We need 400,000 levers a year that turn a crank's rotation into the arm swing of a toy robot, two per toy. Each turns freely on an 8 mm nylon spindle. Its inner side bears on a retaining clip 12 mm across, whose face is the datum along the spindle. The crank's axis is parallel, 18 mm from the spindle's. Its 3 mm acetal pin circles at a 6 mm radius, from a disc 0.7 mm behind the datum to a tip 3.6 mm ahead of it. On the outer side a spring-loaded acetal ring has 15 V-shaped teeth, 0.9 mm high, between radii of 5.4 and 7.9 mm, on a face 4.8 mm from the datum; it must mesh there and click over. If a child holds the arm, up to 120 N mm passes before the ring slips. The swing runs at 48 cycles a minute, greased.

The pin's distance from the spindle changes from 12 to 24 mm, so the lever carries a straight slot, 3.25 mm wide, with 1.5 mm to spare at each end. With a 6 mm throw at 18 mm it swings asin(6/18) = 19.5 degrees each way. I mould it in PA6, as both pin and ring are acetal.

The slotted arm is 2.5 mm thick, with rails 2.1 mm wide on both sides. They are joined at the tip and share the load. With the pin 24 mm out, 120 / 24 = 5 N acts 15 mm from the slot's inner end: 76 N mm on two rails, or about 21 MPa, which nylon bears. The hub is 16.6 mm across and 3.85 mm thick, which puts its 15 teeth in mesh with the ring. Its bore is 8.25 mm, a running fit on the spindle. All features lie along one axis, so a plain two-part mould makes it.

The part in CadQuery (millimetres):

```python
"""Lever. Turns freely on the shoulder shaft; the crank's pin runs in its slot."""

import math
import cadquery as cq

PLAY = 0.25  # on the diameter of moulded running fits
THROW, CRANK_REACH, CRANK_PIN_D = 6, 18, 3
SPINDLE_D = 8
CLUTCH_R, CLUTCH_TEETH, CLUTCH_LIFT = 8.3, 15, 0.9
LEVER_HUB = 3.85


def bore(d, z0, z1):
    """A shaft's bore along z with a lead-in at each end."""
    return (
        cq.Workplane("XZ")
        .polyline([(0, z0), (d / 2 + 0.25, z0), (d / 2, z0 + 0.3), (d / 2, z1 - 0.3), (d / 2 + 0.25, z1), (0, z1)])
        .close()
        .revolve(360, (0, 0, 0), (0, 1, 0))
    )


def tooth_profile(r):
    """The section of a V tooth at radius r."""
    half = math.tan(math.pi / CLUTCH_TEETH)
    root, crest = 0.9 * r * half, 0.1 * r * half - 0.02
    top = CLUTCH_LIFT - 0.02
    return [(root, -0.2), (root, 0), (crest, top), (-crest, top), (-root, 0), (-root, -0.2)]


def clutch_tooth(floor, r0=5.4, r1=7.9):
    """A V tooth on +x, pointing up from a face."""
    return (
        cq.Workplane("YZ", origin=(r0, 0, floor))
        .polyline(tooth_profile(r0))
        .close()
        .workplane(offset=r1 - r0)
        .polyline(tooth_profile(r1))
        .close()
        .loft(ruled=True)
    )


arm = (
    cq.Workplane("XY")
    .center(CRANK_REACH - 2.25, 0)
    .slot2D(2 * THROW + 7.5 + CRANK_PIN_D + 4.4, CRANK_PIN_D + 4.4)
    .extrude(2.5)
)
slot = (
    cq.Workplane("XY")
    .center(CRANK_REACH, 0)
    .slot2D(2 * THROW + 3 + CRANK_PIN_D + PLAY, CRANK_PIN_D + PLAY)
    .extrude(2.5)
)
hub = cq.Workplane(obj=cq.Solid.makeCone(CLUTCH_R, CLUTCH_R - 0.1, LEVER_HUB))

lever = cq.Workplane("XY").circle(CLUTCH_R).extrude(2.5).union(arm).cut(slot).union(hub)

tooth = clutch_tooth(LEVER_HUB)
for k in range(CLUTCH_TEETH):
    lever = lever.union(tooth.rotate((0, 0, 0), (0, 0, 1), k * 360 / CLUTCH_TEETH))

result = lever.cut(bore(SPINDLE_D + PLAY, 0, LEVER_HUB))
```
